In a push-in terminal, this spring holds one wire of up to 4 mm² (2.26 mm thick) against a copper wall and must keep a 2.5 mm² wire in against a 50 N pull. Taking the middle of a 2.5 mm locating post as datum, the copper contact is 7.55 mm to the right, from 3.2 to 7 mm down; a seat for the spring's other side is 1.7 mm to the left, with its lower edge 8.4 mm down and a copper floor 1 mm below that; plastic walls stand 1.85 mm to the left and 1.8 mm above. The chamber is 4.6 mm deep, but only 2.95 mm where the wire passes, and a button 3.05 mm to the right pushes 2 mm down to free the wire and must be lifted again; 40.8 million springs are needed a year.

All the spring travel has to come from a strip coiled round a small post, so I use hard 301 stainless, 0.28 mm thick. A progressive die cuts and bends it complete. The tightest bends have an inside radius of 1.16 mm, four times the thickness.

The loop has a 2.8 mm bore and is 4 mm wide. The left leg runs down the seat and hooks a 1.1 mm heel under its edge. The right leg drops steeply to a bend that receives the button, then reaches the contact with its tip 35 degrees below horizontal. Pulling the wire up swings the tip towards it, so the grip tightens.

The legs taper to 1 mm on the left and 2.5 mm on the right, which spreads the bending and clears the narrow part of the chamber. I estimate 2.4 mm of opening and some 6 N on a 2.5 mm² wire. Grip and lasting set need pull tests.

The model, in CadQuery:

```python
"""Clamp spring. As fitted, about the middle of its loop, which lies 0.1 mm below the post's middle."""

from math import copysign, cos, pi, radians, sin
import cadquery as cq

CLAMP_STEP = 10.3
POST_X = 12.4
CONTACT_X = 20.1
PAD_H = 0.15
PAD_X = CONTACT_X - PAD_H
SPRING_T = 0.28
SPRING_W = 4
LOOP_R, KINK_R = 1.55, 1.3  # on the strip's middle
CROWN_L = 0.3  # the die forms the loop in two strokes, with this land between them
NECK_ANGLE, BACK_ANGLE, STEEP_ANGLE, SHELF_ANGLE = 40, 30, 65, 6
NECK_L, BACK_L, STEEP_L = 1.3, 1.25, 2.5
FOOT_L, FOOT_ANGLE = 2.7, 6  # the foot leans off its seat, so that the whole fixed leg bends
SHELF_L, TIP_ANGLE = 1.4, 35  # the tip ends on the contact pad
HEEL_L = 1.1  # the seat's lower edge lies in the heel's crook
FIXED_WIDTHS = [(-10, 1), (-6, 1), (-1, 2.9), (1.2, SPRING_W)]
CLAMP_WIDTHS = [(-10, 2.5), (-0.4, 2.5), (1.2, SPRING_W)]
HALF_LOOP = (90 + STEEP_ANGLE + NECK_ANGLE) / 2
CROWN, STEEP, SHELF, TIP = map(radians, (HALF_LOOP - STEEP_ANGLE, STEEP_ANGLE, SHELF_ANGLE, TIP_ANGLE))
KINK_X = CROWN_L / 2 * cos(CROWN) + (LOOP_R + KINK_R) * sin(STEEP) + STEEP_L * cos(STEEP)
KNEE_X = KINK_X - 2 * KINK_R * sin(SHELF) + SHELF_L * cos(SHELF)
TIP_L = (PAD_X - POST_X - KNEE_X - (KINK_R + SPRING_T / 2) * sin(TIP)) / cos(TIP)
FIXED_LEG = [(CROWN_L / 2, HALF_LOOP, LOOP_R), (NECK_L, -NECK_ANGLE - BACK_ANGLE, KINK_R), (BACK_L, BACK_ANGLE - FOOT_ANGLE, KINK_R),
             (FOOT_L, FOOT_ANGLE - 90, KINK_R), (HEEL_L, 0, 0)]
CLAMP_LEG = [(CROWN_L / 2, -HALF_LOOP, LOOP_R), (STEEP_L, STEEP_ANGLE - SHELF_ANGLE, KINK_R), (SHELF_L, SHELF_ANGLE - TIP_ANGLE, KINK_R), (TIP_L, 0, 0)]


def mirrored(corners):
    return [(-y, z) for y, z in reversed(corners)]


def leg_line(leg, side, offset):
    """Points along a spring's leg, from the crown to the right (1) or the left (-1), offset to the left of its middle line.

    Lines and arcs take turns: start, line's end, arc's middle, arc's end, line's end...
    """
    start_r = LOOP_R + side * offset
    x, z = -start_r * sin(CROWN), start_r * cos(CROWN)
    way = CROWN if side > 0 else CROWN + pi
    points = [(x, z)]
    for length, bend, radius in leg:
        x, z = x + length * cos(way), z + length * sin(way)
        points.append((x, z))
        if bend:
            r = copysign(radius, bend) - offset
            middle, end = way + radians(bend) / 2, way + radians(bend)
            points.append((x + r * (sin(middle) - sin(way)), z + r * (cos(way) - cos(middle))))
            x, z = x + r * (sin(end) - sin(way)), z + r * (cos(way) - cos(end))
            points.append((x, z))
            way = end
    return points


def draw(sketch, points):
    """Lines and arcs in turn, from the first point on."""
    for i in range(0, len(points), 3):
        sketch = sketch.lineTo(*points[i + 1])
        if i + 3 < len(points):
            sketch = sketch.threePointArc(points[i + 2], points[i + 3])
    return sketch


def spring_leg(leg, side, widths):
    """The bent strip, cut to its widths."""
    left = leg_line(leg, side, SPRING_T / 2)
    right = leg_line(leg, side, -SPRING_T / 2)[::-1]
    profile = draw(cq.Workplane("XZ").moveTo(*left[0]), left)
    profile = draw(profile.lineTo(*right[0]), right).close()
    strip = profile.extrude(SPRING_W / 2, both=True)

    edge = [(width / 2, z) for z, width in [*widths, (2 * LOOP_R, SPRING_W)]]
    blank = cq.Workplane("YZ").polyline(edge + mirrored(edge)).close().extrude(CLAMP_STEP, both=True)
    return strip.intersect(blank)


spring = spring_leg(FIXED_LEG, -1, FIXED_WIDTHS).union(spring_leg(CLAMP_LEG, 1, CLAMP_WIDTHS))

result = spring
```
